This part closes the front of a dry rotary vane pump and comes off for vane checks. Datum: shaft axis and the body's flat front face; x right, y up, in mm.

- Close the 66 bore centred at (0, −4.5). An iron rotor with graphite vanes runs dry, 0.06 behind the face.
- Close the suction pocket on the left and the exhaust pocket on the right: |x| 7 to 51, y 8 to 54, outside radius 38.5 about the bore's centre.
- Press flat on a 24 filter seal at (−35.5, 35.6).
- The cast iron body has four M5 threads, 12 deep, 45 above, below, left and right of the axis.
- Give each pocket two front G3/8 ports for hoses or 12 long plugs on 1.5 sealing rings.
- Mark the rotation, anticlockwise.
- Vacuum 0.085 MPa; about 105 °C by estimate.
- Room: 50 forward, 75 above the axis, 70 below.
- 10,000 yearly.

The inner face must stay flat and 0.06 mm from a dry rotor, so it is one plain surface, ground after machining. It meets the body without a gasket, which would add its thickness to that gap.

The cover is sand cast in iron, with at least 1.5° of draft on its sides. An aluminium one, 85 K warmer than at assembly, would want to grow 12 × 10⁻⁶ × 90 × 85 = 0.09 mm more than the body across the screws, and could bow.

Threads set the thickness, not pressure: over the bore, vacuum presses with only 0.085 × 3,421 = 290 N. The 23 mm spot faces lie 13.2 mm from the inner face, so a plug on its ring ends 2.7 mm short of it. Ports at (±44, 17) and (±17, 45) open into the pockets and leave the filter seal's circle whole.

Screw seats 9.5 mm from the inner face sink the heads and let M5 × 20 screws reach 10.5 mm into the body. A raised arrow shows the rotation. The outside has a sunk, grooved panel.

The model, in CadQuery:

```python
"""Cover."""

import math
import cadquery as cq

M5_CLEAR = 5.5
M5_HEAD = 9
G38 = 16.662
SPOT_D = 23
HEAD_R, HEAD_CENTRE, SHOULDER_X, SHOULDER_H, ARCH_H = 58.5, -2.5, 55.5, 57.5, 62
TOP_W = 103
TOP_H = 68
COVER_T, CROWN_R, BROW_T = 21, 500, 7
PANEL_R, PANEL_FLOOR = 29, 18.2
GROOVES, GROOVE_TOP, GROOVE_STEP, GROOVE_R = 7, 28, 9.3, 2.4
COVER_SCREW_R, COVER_SCREW_SEAT, PLUG_SEAT = 45, 9.5, 13.2
FRONT_PORTS = [(-44, 17), (-17, 45), (17, 45), (44, 17)]
ARROW = [(-7, -33.5), (-7, -39.5), (7, -36.5)]


def on_circle(radius, angle, centre=(0, 0)):
    return centre[0] + radius * math.cos(math.radians(angle)), centre[1] + radius * math.sin(math.radians(angle))


COVER_SCREWS = [on_circle(COVER_SCREW_R, a) for a in range(0, 360, 90)]


def drill(body, places, d, top, depth):
    tool = cq.Workplane("XY", origin=(0, 0, top)).pushPoints(places).circle(d / 2).extrude(-depth)
    return body.cut(tool)


def head_outline():
    # the sides are shallow arcs, tangent to the round bottom
    inset, rise = HEAD_R - SHOULDER_X, SHOULDER_H - HEAD_CENTRE
    side_r = (inset**2 + rise**2) / (2 * inset)
    half_angle = math.degrees(math.asin(rise / side_r)) / 2
    x, y = on_circle(side_r, half_angle, (HEAD_R - side_r, HEAD_CENTRE))
    outline = (
        cq.Workplane("XY")
        .moveTo(-HEAD_R, HEAD_CENTRE)
        .threePointArc((0, HEAD_CENTRE - HEAD_R), (HEAD_R, HEAD_CENTRE))
        .threePointArc((x, y), (SHOULDER_X, SHOULDER_H))
        .threePointArc((0, ARCH_H), (-SHOULDER_X, SHOULDER_H))
        .threePointArc((-x, y), (-HEAD_R, HEAD_CENTRE))
        .close()
    )
    return cq.Sketch().face(outline.val()).vertices(">Y").fillet(5)


def port_block(length, draft):
    """The flat-topped brow along the head's top, rising from the joint face."""
    return (
        cq.Workplane("XY", origin=(0, TOP_H - 12, 0))
        .placeSketch(cq.Sketch().rect(TOP_W, 24).vertices().fillet(3.5))
        .extrude(length, taper=draft)
        .faces(">Z")
        .edges()
        .fillet(2)
    )


machined = True

# the sunk, ribbed middle
heights = [GROOVE_TOP - i * GROOVE_STEP for i in range(GROOVES)]
floor = (
    cq.Sketch()
    .push([(0, COVER_T)])
    .rect(2 * TOP_H, COVER_T)
    .reset()
    .push([(0, PANEL_FLOOR - CROWN_R)])
    .circle(CROWN_R, mode="s")
    .reset()
    .push([(y, PANEL_FLOOR + 0.6 - y * y / 2 / CROWN_R) for y in heights])
    .circle(GROOVE_R)
    .reset()
    .clean()
    .vertices("not(<X or >X)")
    .fillet(1.5)
)
panel_slot = (
    cq.Workplane("XY", origin=(0, HEAD_CENTRE + TOP_H, COVER_T + 1))
    .slot2D(2 * TOP_H + 2 * PANEL_R + 2, 2 * PANEL_R + 2, 90)
    .extrude(-10, taper=20)
)
panel = cq.Workplane("YZ").placeSketch(floor).extrude(HEAD_R, both=True).intersect(panel_slot)

crown = cq.Workplane("XZ", origin=(0, 0, COVER_T - CROWN_R)).sphere(CROWN_R)
cover = (
    cq.Workplane("XY")
    .placeSketch(head_outline())
    .extrude(COVER_T + 1, taper=1.5)
    .intersect(crown)
    .faces("%SPHERE")
    .edges()
    .fillet(3)
)

# the corner where the port block runs into the head's wall
cover = (
    cover.union(port_block(BROW_T, 3))
    .edges()
    .filter(
        lambda e: e.Center().z > 0.5
        and e.BoundingBox().zmax < BROW_T + 0.5
        and e.BoundingBox().ymax < ARCH_H + 1
    )
    .fillet(1.5)
)

# the panel's rim on the crown
rim = cq.selectors.BoxSelector(
    (-PANEL_R - 2, -TOP_H, 0), (PANEL_R + 2, TOP_H, COVER_T + 1), boundingbox=True
)
cover = cover.cut(panel).faces("%SPHERE").edges(rim).fillet(1.5)

# sense of rotation
arrow = cq.Sketch().polygon(ARROW + ARROW[:1]).vertices().fillet(0.5)
cover = cover.union(
    cq.Workplane("XY", origin=(0, 0, COVER_T - 2)).placeSketch(arrow).extrude(1.4, taper=10)
)

if machined:
    cover = drill(cover, FRONT_PORTS, SPOT_D, COVER_T, COVER_T - PLUG_SEAT)
    cover = drill(cover, FRONT_PORTS, G38, COVER_T, COVER_T)
    cover = drill(cover, COVER_SCREWS, M5_HEAD, COVER_T, COVER_T - COVER_SCREW_SEAT)
    cover = drill(cover, COVER_SCREWS, M5_CLEAR, COVER_T, COVER_T)

result = cover
```
